A chain drive at the side of a handling unit turns a bevel gearbox in its middle. This shaft joins the two.

All positions start at the mouth of the gearbox's hollow shaft and run outward.

- Gearbox: bore 16 mm, 34 mm deep inward, with a keyway for a key 5 x 5 x 25.
- Sintered bushes, bore 16 mm, at 319 to 335 and 363.5 to 379.5 mm.
- Sprocket: bore 16 mm, hub from 379.7 to 410.7 mm, with a keyway for the same key. The chain runs at 408 mm.
- A closed cover begins at 419.5 mm.
- M5 set screws in both hubs hold them lengthwise.
- Torque 35 N m both ways; chain pull 1,095 N.
- Half a turn back and forth; end positions are set elsewhere.
- 12 a year.

The chain pulls outside the last bush, and this overhang governs. From the bush's middle to the chain is 36.5 mm, so the bending moment is 1,095 × 36.5 = 40 N m. In a 15.96 mm shaft that is 100 MPa; torsion adds 44 MPa, about 126 MPa together. The load reverses with every cycle, so the material is toughened 42CrMo4.

One diameter runs through all four bores, with 0.04 mm of play, and the bar is ground last. The length of 447 mm fills the gearbox bore and ends 6.5 mm before the cover.

Two keyseats, 25 mm long and 3 mm deep, are milled in line in one set-up. The outer one begins 6.5 mm beyond the bush, where the bending is already lower. Between the keys the shaft twists by about 1.6° at full torque, which is acceptable because the end positions are not taken from it.

The model, in CadQuery:

```python
"""Cross shaft, along z from its inner end, which lies 34 mm inside the mouth of the gearbox's hollow shaft.

CROSS_SHAFT_X and CROSS_KEYS count from the axis of the gearbox's output, 76 mm inside that mouth."""

import cadquery as cq

LEAD = 0.5  # lead-in of seats and shaft ends
PLAY = 0.04  # running and slip fits, on the diameter
CROSS_SHAFT_D, CROSS_SHAFT_X = 16, (42, 489)
SMALL_KEY = (5, 5, 25, 3)
CROSS_KEYS = (CROSS_SHAFT_X[0] + 21, CROSS_SHAFT_X[1] - 14.5)


def keyseats(key, d, heights):
    """DIN 6885 seats on the +x side of a shaft along z."""
    return (
        cq.Workplane("YZ", origin=(d / 2, 0, 0))
        .pushPoints([(0, z) for z in heights])
        .slot2D(key[2], key[0], 90)
        .extrude(-key[3])
    )


start, end = CROSS_SHAFT_X
shaft = (
    cq.Workplane("XY")
    .circle((CROSS_SHAFT_D - PLAY) / 2)
    .extrude(end - start)
    .faces("<Z or >Z")
    .edges()
    .chamfer(LEAD)
    .cut(keyseats(SMALL_KEY, CROSS_SHAFT_D, [x - start for x in CROSS_KEYS]))
)

result = shaft
```
